A 3.7 kW lift motor runs for three minutes at a time on a slim crossbar, inside a nylon pod that must not get hot. This piece holds the motor to the bar. Take the centre of the motor's foot as datum, z toward the propeller, x along the bar, in mm.

- Motor foot: 38 diameter, four M3 threads at (±11.3, ±11.3), screwed from behind. Mass 275 g.
- Bar: aluminium tube of 10 diameter along x, its axis at z −8.5. It is slid in endways and bonded.
- The pod leaves x ±21 free.
- Thrust: 92 N toward the bar. Torque about z: 2 N m.
- The piece must lead heat into the bar.
- 12 a year.

Heat and thrust go the same way, from foot to tube, so I want short, solid metal: 6061-T6, milled from one block.

A plate 40 x 32 x 3 mm lies under the foot and stays 1 mm clear of the nylon at each end. Two lugs, 5 mm wide, drop from its ends and close round the tube with 10.1 mm bores. That leaves 0.05 mm for glue all round and about 2 mm of wall.

Setting the lugs at the ends does two things. They stand 35 mm apart, so the 2 N m of torque becomes only 57 N on each. The room between them takes the four screw heads, which clear the lugs by about 1 mm.

The thrust presses the lugs onto the tube, so the bond isn't pulled. Fillets of 5.2 mm join lugs and plate. Both bores are cut in one pass before the middle is cleared, so they line up.

The part in build123d (millimetres):

```python
"""Rear motor mount. From the motor's foot. It takes thrust and heat straight into the bar's tube, and touches no nylon"""

import math
from build123d import *

SIDES = (1, -1)  # right, left
BOND = 0.1  # room for glue, on the bore's diameter
MOTOR_PCD = 32
BAR_TUBE = (10, 1)
BAR_TUBE_X = 1141.5
REAR_MOTOR_X = 1150
MOUNT, MOUNT_LUG = (40, 32, 3), (5, 7)  # the rear motor's plate; width and radius of its lugs on the bar's tube


def block(x0, x1, y0, y1, z0, z1):
    return Solid.make_box(abs(x1 - x0), abs(y1 - y0), abs(z1 - z0), Plane((min(x0, x1), min(y0, y1), min(z0, z1))))


def rod(start, end, d):
    start, end = Vector(start), Vector(end)
    return Solid.make_cylinder(d / 2, (end - start).length, Plane(start, z_dir=end - start))


def rod_z(x, y, z0, z1, d):
    return rod((x, y, z0), (x, y, z1), d)


REAR_SCREWS = [(a * MOTOR_PCD / 8 ** 0.5, b * MOTOR_PCD / 8 ** 0.5) for a in SIDES for b in SIDES]

(width, height, thick), (lug, radius), reach = MOUNT, MOUNT_LUG, REAR_MOTOR_X - BAR_TUBE_X
with BuildPart() as mount:
    with BuildSketch(Plane.YZ) as outline:
        Rectangle(height, thick, align=(Align.CENTER, Align.MAX))
        Rectangle(2 * radius, reach, align=(Align.CENTER, Align.MAX))
        with Locations((0, -reach)):
            Circle(radius)
        fillet([v for v in outline.vertices() if abs(v.X) < height / 2 and math.isclose(v.Y, -thick)], 5.2)
        with Locations((0, -reach)):
            Circle((BAR_TUBE[0] + BOND) / 2, mode=Mode.SUBTRACT)
    extrude(amount=width / 2, both=True)
    add([block(lug - width / 2, width / 2 - lug, -height, height, -30, -thick), *(rod_z(x, y, -thick, 0, 3.3) for x, y in REAR_SCREWS), rod_z(0, 0, -thick, 0, 10)], mode=Mode.SUBTRACT)

result = mount.part
```
